A tote conveyor needs a finger guard in the wedge between its lagged drive pulley, 152.4 mm across and 425 mm long, and the belt running onto it 76.2 mm above the pulley's axis, with gaps of 5 mm or less to both. Measured back and up from that axis, the frame plates, 457.2 mm apart, have 11 mm holes at (156, 52) and (193, 17); inside them stand bolt heads, 15 mm across at (82, ±20) and 21 mm across at (46, 46), while a rib 442 mm long hangs under the guard from 63 to 66 mm back, and the first roller's surface begins at 246 mm. The belt may drift over the pulley's whole length, a tipping 90 kg tote can press it onto the guard's rear edge with 883 × 95 / 199 = 422 N, and 300 guards are needed a year.

The 5 mm rule shapes the front edge. The top face lies 3.7 mm under the belt, and the nose reaches to 34 mm behind the axis, 3.0 mm from the lagging. A square edge there would come within 1.2 mm, so the underside is bevelled at 25 degrees to a 1 mm land.

The guard is 3.04 mm S235 sheet, laser-cut and folded, with the nose ground afterwards; 300 a year then need no die. The nose is 445 mm wide and so covers the pulley wherever the belt drifts. The rear edge folds down 22 mm, so the arriving belt meets a 6 mm radius and no cut edge.

The side ears start 70 mm behind the axis, clear of the 21 mm bolt heads, and are 34 mm deep, which passes above the bolt heads at 82 mm. From 98 mm back they deepen to 68 mm, because the lower frame holes lie 55.5 mm under the top face.

The part in CadQuery (millimetres):

```python
"""Drive pan. The finger guard of the drive pulley; it lies face down here, with z counting down from its top face and the pulley's axis at y = -213, z = 72.55. Heights that end in _V count up from the lower frame holes. Its bevelled nose fills the nip, 3 mm off the lagging and under 4 mm off the belt; its rear lip leads the belt on, and its ears are deeper behind the bolt heads that stand 82 mm behind the axis."""

import math
import cadquery as cq

INCH = 25.4
GAUGE = 3.04  # 11 gauge
BEND = 2 * GAUGE  # outside radius
RELIEF = 1.5  # a bend stops this far short of a corner
HOLE_M10 = 11
HALF = 9 * INCH  # half the width between frames
CHANNEL_H = 108
TOP_V = CHANNEL_H / 2
AXLE_V = 35
PAN_LIP = 22
DRIVE_PAN_Y, DRIVE_PAN_V = (-179, -8), TOP_V + 1.5  # from its nose; its top
DRIVE_PAN_EARS = ((-143, 34, 0), (-115, 68, BEND + RELIEF))  # two steps: where each begins, its depth, and how far it runs past its bend
NOSE_LAND, NOSE_BEVEL = 1, 25
DRIVE_PAN_BOLTS = ((-20, 0), (-57, AXLE_V))  # the lower hole, then the upper one


def flange(plane, edge, height, t=GAUGE):
    """The section of a bend and its leg, ready to extrude. The web ends at edge; the leg rises to height."""
    s = math.sqrt(0.5)
    return (
        plane.moveTo(edge, 0)
        .threePointArc((edge + 2 * t * s, 2 * t - 2 * t * s), (edge + 2 * t, 2 * t))
        .lineTo(edge + 2 * t, height)
        .lineTo(edge + t, height)
        .lineTo(edge + t, 2 * t)
        .threePointArc((edge + t * s, 2 * t - t * s), (edge, t))
        .close()
    )


x, nose, back = HALF - BEND, DRIVE_PAN_Y[0], DRIVE_PAN_Y[1] - BEND

# the web, its corners cut off where two bends meet
web = (
    cq.Workplane("XY", origin=(0, nose, 0))
    .box(2 * x, back - nose, GAUGE, centered=(True, False, False))
    .edges("|Z")
    .chamfer(RELIEF)
)
bevel = (
    cq.Workplane("YZ")
    .polyline([(nose, NOSE_LAND), (nose + (GAUGE - NOSE_LAND) / math.tan(math.radians(NOSE_BEVEL)), GAUGE), (nose, GAUGE)])
    .close()
    .extrude(x, both=True)
)

lip = flange(cq.Workplane("YZ"), back, PAN_LIP).extrude(x - RELIEF, both=True)

# an ear: the shallow step along the whole bend, then the deep one
(front, height, _), (deep_front, deep_height, past) = DRIVE_PAN_EARS
bend_end = back - RELIEF
ear = (
    flange(cq.Workplane("XZ", origin=(0, bend_end, 0)), x, height)
    .extrude(bend_end - front)
    .union(
        cq.Workplane("XY", origin=(HALF - GAUGE, deep_front, BEND))
        .box(GAUGE, bend_end + past - deep_front, deep_height - BEND, centered=False)
    )
)

# the holes through both ears
bolts = (
    cq.Workplane("YZ")
    .pushPoints([(y, DRIVE_PAN_V - v) for y, v in DRIVE_PAN_BOLTS])
    .circle(HOLE_M10 / 2)
    .extrude(HALF + BEND, both=True)
)

result = web.cut(bevel).union(lip).union(ear).union(ear.mirror("YZ")).cut(bolts)
```
